A rotating column passes from air into high vacuum. Magnetic fluid, held in the gap by a ring magnet, seals it without rubbing. This part leads the magnet's flux to the column; one sits on each side of the magnet.

- Column: 135 mm, ground, magnetic steel. Opposite each ring it has six teeth, 0.4 mm wide at a pitch of 1 mm. Each tooth can hold about 0.25 bar.
- Housing bore: 165 mm. The ring must slide in, and be sealed there by an O-ring 161.5 x 2.
- Magnet: 142 mm inside, 158 outside, magnetised along the axis, bonded to one face.
- Pressure difference 1 bar; up to 80 °C; no contact with the column at any time.
- 300 a year.

Flux must pass easily, and the part meets vacuum, so I choose 420 stainless steel and leave it annealed. It is turned from hollow bar and ground.

The gap decides the seal. A bore of 135.2 mm leaves 0.1 mm to the teeth: small enough to hold fluid, yet free of contact as long as bearing and bore are true, which is why the bore is ground. The ring is 6 mm wide and covers all six teeth. These hold 6 x 0.25 = 1.5 bar, so one ring alone already exceeds the 1 bar across the seal, and the second is a reserve.

Outside it measures 164.98 mm and slides into the housing. An O-ring groove 2.7 mm wide and 1.5 deep, in the middle of the rim, squeezes the 2 mm cord by about a quarter. Both faces stay flat, so either can be bonded to the magnet.

CAD program (OpenSCAD, mm):

```openscad
// Main pole ring.

$fn = 360;

eps = 0.01;
SLIP = 0.02;
MAIN_SEAL = [135, 165, 6];  // track, seat, width of a pole ring
MAIN_O_RING = [161.5, 2];   // bore, cord
POLE_GAP = 0.1;

function groove_depth(o_ring) = round(0.76 * o_ring[1] * 10) / 10;

module ring(bore, outside, height) {
    difference() {
        cylinder(d = outside, h = height);
        translate([0, 0, -eps])
            cylinder(d = bore, h = height + 2 * eps);
    }
}

track = MAIN_SEAL[0];
seat = MAIN_SEAL[1];
width = MAIN_SEAL[2];
groove = round(1.35 * MAIN_O_RING[1] * 10) / 10;

difference() {
    ring(track + 2 * POLE_GAP, seat - SLIP, width);
    translate([0, 0, (width - groove) / 2])
        ring(seat - 2 * groove_depth(MAIN_O_RING), seat + 2 * eps, groove);
}
```
